This is the fixed root of a folding drone arm, between the frame and the fold joint; 16,000 are needed a year. With x outward along the arm, the frame holds it in two 50.2 mm bores at x = -34 and -108, with a 6 mm cross bolt lying horizontally at x = -54. The fold joint's 50.2 mm sleeve covers it from x = 104 to 157, and has holes for 4 mm rivets at the top and bottom at x = 116.

The rotor at x = 713 lifts up to 470 N. An 11.5 mm cable loom, a 10 mm hose and a 5.4 mm cable must pass through the middle. Spray and washing water reach the outside.

The worst bending is where the part leaves the frame: 470 N × 0.747 m = 351 N m. A round tube of 50 mm fills both bores with 0.1 mm left all round for adhesive, and a 1.5 mm wall gives 2,690 mm³, so 130 MPa.

The rivet holes decide the alloy. They lie at the top and bottom, where bending is greatest; 280 N m there gives 104 MPa, and up to three times that at the edge of a hole if the sleeve takes no share. 7075-T6 bears over 450 MPa, and 6061-T6 would yield. The cross bolt's hole lies at mid-height, where bending stress is least.

Stock tube is sawn to 270 mm, from x = -113 to 157, and drilled in a jig, so no tool has to be paid for. The 47 mm bore leaves ample room for the lines. Anodising protects the alloy, which corrodes easily.

The part in OpenSCAD (millimetres):

```openscad
// Inner tube.

$fn = 96;

FOLD_S = 198;
TUBE_D = 50;
TUBE_WALL = 1.5;
INNER_TUBE_S = -113;
ARM_BOLT_S = -54;
ARM_BOLT_D = 6;
FORK_STOP = -41;
RIVET_D = 4;
FORK_RIVETS = [[-82, 90], [-82, -90]];  // [along the tube from the fold, angle]

INNER_TUBE_END = FOLD_S + FORK_STOP;
eps = 1;

module rivet_holes(rivets, d, depth = 5) {
    for (rivet = rivets)
        translate([rivet[0], 0, 0])
            rotate([rivet[1] - 90, 0, 0])
                translate([0, 0, d / 2 - depth])
                    cylinder(d = RIVET_D + 0.1, h = depth + eps);
}

module tube() {
    length = INNER_TUBE_END - INNER_TUBE_S;
    translate([INNER_TUBE_S, 0, 0])
        rotate([0, 90, 0])
            difference() {
                cylinder(d = TUBE_D, h = length);
                translate([0, 0, -eps])
                    cylinder(d = TUBE_D - 2 * TUBE_WALL, h = length + 2 * eps);
            }
}

difference() {
    tube();

    // Arm bolt, through both walls
    translate([ARM_BOLT_S, 0, 0])
        rotate([90, 0, 0])
            cylinder(d = ARM_BOLT_D, h = TUBE_D + 2 * eps, center = true);

    translate([FOLD_S, 0, 0])
        rivet_holes(FORK_RIVETS, TUBE_D);
}
```
